A robot's foot has two upright side plates, 4 mm thick and 72 apart inside. I need the piece that ties them together along the top and forms the toe; 2 a year.

The sides' top edges start 42 in front of the ankle axis and 10 below it, and slope down forward at 15 degrees. They end 124 along the slope. Each side has two 3.4 holes for M3 x 10 screws, 14 and 106 along the slope and 3 below the edge. The part should finish flush with that edge.

The toe may reach at most 200 in front of the ankle. If it catches on something, the ankle can push with 14 N m. Corners should be blunted, since the feet work between organ pedals.

A flat plate between the sides does the job, so it is laser-cut from 6 mm 6061, and the screw holes are drilled and tapped into its edges in a jig. Six millimetres puts the threads in mid-thickness, 3 below the face, with 1.5 mm of metal above and below each M3. They are 8 deep for the 6 mm of screw that reaches in.

The plate is 72 wide and 145 long, which brings the toe 182 in front of the ankle and 21 past the side plates. A caught toe sees 14 / 0.182 = 77 N. At the front screws, 39 back from the tip, that bends the plate with 3 N m, or about 7 MPa. The toe's corners are cut off by 14 x 22, and the rear ones by 12 x 8.

The part in build123d (millimetres):

```python
"""Instep, drawn flat: the origin is the middle of its rear edge, in the upper face, and the toe points to -y. TOE and INSTEP_AT count from the ankle axis."""

import math
from build123d import *

PITCH = {2: 0.4, 2.5: 0.45, 3: 0.5, 4: 0.7, 5: 0.8, 6: 1, 8: 1.25, 10: 1.5, 12: 1.75}
FOOT_W = 80
FOOT_SIDE_T = 4
TOE = -182
INSTEP_AT, INSTEP_SLOPE, INSTEP_T = (-42, -10), 15, 6
INSTEP_SCREWS = (14, 106)
HANGING = (Align.CENTER, Align.CENTER, Align.MAX)
X = Vector(1, 0, 0)
Y = Vector(0, 1, 0)


def facing(origin, z, x):
    """A frame at origin, with its z and x along these directions."""
    return Location(Plane(origin, x_dir=x, z_dir=z))


def holes(face, points, d, depth):
    with Locations(face), Locations(*points):
        Cylinder(d / 2, depth, align=HANGING, mode=Mode.SUBTRACT)


def tapped(face, points, m, depth):
    """Blind threads, with the core drilled three pitches further."""
    holes(face, points, m, depth)
    holes(face, points, round(m - PITCH[m], 2), depth + 3 * PITCH[m])


FOOT_INSIDE = FOOT_W - 2 * FOOT_SIDE_T

half, length = FOOT_INSIDE / 2, round((INSTEP_AT[0] - TOE) / math.cos(math.radians(INSTEP_SLOPE)))
with BuildPart() as plate:
    with BuildSketch():
        Polygon((half, -8), (half - 12, 0), (12 - half, 0), (-half, -8), (-half, 22 - length), (14 - half, -length), (half - 14, -length), (half, 22 - length), align=None)
    extrude(amount=-INSTEP_T)
    for way in (1, -1):
        tapped(facing((way * half, 0, -INSTEP_T / 2), way * X, Y), [(-along, 0) for along in INSTEP_SCREWS], 3, 8)

result = plate.part
```
